Design the heated tube of a 220 V gold melting furnace, 2,000 a year, in which a graphite crucible with a 58 mm body hangs and which carries the heating wire on its outside. It stands on a fibre floor, in a groove 3 mm deep between diameters of 62.5 and 73.5 mm, and its top presses a 5 mm felt ring to 4 mm against a collar whose underside is 152 mm above the floor's face. The wire, 16.3 m long and 1 mm thick, makes 70 turns over 140 mm of height, starting 3 mm above that face, and is then bedded in alumina cement 4.5 mm thick; its turns must not touch when hot, nor may the crucible touch live wire, while the tube is heated from cold to 1,150 °C five to ten times a week under a load of up to 35 N from above.

Alumina still insulates at these temperatures, so the tube can carry mains wire outside and a conducting crucible inside. It is slip cast in a split mould and fired.

The wire sets the outside: 16.3 m in 70 turns is 233 mm a turn, a mean diameter of 74 mm, so the tube is 73 mm. A 63 mm bore leaves 2.5 mm round the crucible and an even 5 mm wall, which suits slip casting. The load's stress is negligible: 35 N on the foot's 905 mm² is 0.04 MPa. The heat's is not: at most, the wire's 1,500 W pass through 0.03 m² of wall, which at 6 W/mK makes 42 K across the 5 mm and some 65 MPa, about a quarter of dense alumina's strength.

A cast thread of 2 mm pitch, 0.8 mm high, spaces the 1 mm wire, with 1 mm between turns. It cannot hold the wire alone: when hot, the wire outgrows the tube by 233 × (15 − 8)×10⁻⁶ × 1,100 = 1.8 mm a turn and lifts 0.3 mm, which brings its middle level with the thread's crest. The cement keeps it in the thread. Both ends are open. A closed floor, with no wire on it, would lag behind the wall in heating and could crack. The tube grows about 151 × 8×10⁻⁶ × 1,100 = 1.3 mm, which the felt takes up. Firing scatters the length, so the rim is ground to 151 mm to set the felt's squeeze. It scatters the diameters too, by about 1%: a plain foot that comes out 73.7 mm outside, or 62.4 mm in the bore, does not go into the groove, and the outside grows another 0.6 mm when hot. So the lowest 3 mm are turned on the dry tube, before firing, to sizes that fire to 72 mm outside and 63.5 mm inside. The largest foot is then 72.7 mm, or 73.4 mm when hot, in the groove's 73.5 mm, and the smallest bore is 62.9 mm, over its 62.5 mm. The foot can sit at most 0.6 mm off centre, which still leaves 2 mm round the crucible.

CAD program (FreeCAD, mm):

```python
"""Chamber. Refractory alumina, which still insulates at 1200 C. A tube, open at both ends, so that it grows freely as it heats. Z = 0 is the tube's foot, 3 mm below the floor's face."""

import FreeCAD as App
import Part
from FreeCAD import Vector

SEAT_H = 3
FOOT_R, FOOT_BORE_R = 36, 31.75  # slimmer than the wall, so that the foot goes into the floor's groove for all that firing scatters it
BORE_R, BORE_DEPTH, CHAMBER_WALL = 31.5, 172, 5  # the depth, from the collar's top to the floor's face
RIDGE_H, RIDGE_ROOT, RIDGE_CREST = 0.8, 1.2, 0.5  # a thread on the chamber that keeps the turns apart
TURNS = 70
PITCH = 2
COIL_START = 6
GASKET_T = 4  # felt of 5, drawn and cut as the collar squeezes it
COLLAR_H = 20
CHAMBER_R, CHAMBER_H = BORE_R + CHAMBER_WALL, BORE_DEPTH - COLLAR_H - GASKET_T + SEAT_H

ridge_foot = 2 * RIDGE_ROOT - RIDGE_CREST  # width of the ridge at RIDGE_H inside the wall
profile = Part.makePolygon([
    Vector(CHAMBER_R - RIDGE_H, 0, -ridge_foot / 2),
    Vector(CHAMBER_R + RIDGE_H, 0, -RIDGE_CREST / 2),
    Vector(CHAMBER_R + RIDGE_H, 0, RIDGE_CREST / 2),
    Vector(CHAMBER_R - RIDGE_H, 0, ridge_foot / 2),
    Vector(CHAMBER_R - RIDGE_H, 0, -ridge_foot / 2),
])
helix = Part.makeLongHelix(PITCH, TURNS * PITCH, CHAMBER_R, 0)
ridge = helix.makePipeShell([profile], True, True)
ridge.translate(Vector(0, 0, COIL_START + PITCH / 2))

chamber = Part.makeCylinder(CHAMBER_R, CHAMBER_H - SEAT_H, Vector(0, 0, SEAT_H))
chamber = chamber.fuse(Part.makeCylinder(FOOT_R, SEAT_H))
chamber = chamber.cut(Part.makeCylinder(BORE_R, CHAMBER_H))
chamber = chamber.cut(Part.makeCylinder(FOOT_BORE_R, SEAT_H))
chamber = chamber.fuse(ridge)

result = chamber
Part.show(result)
```
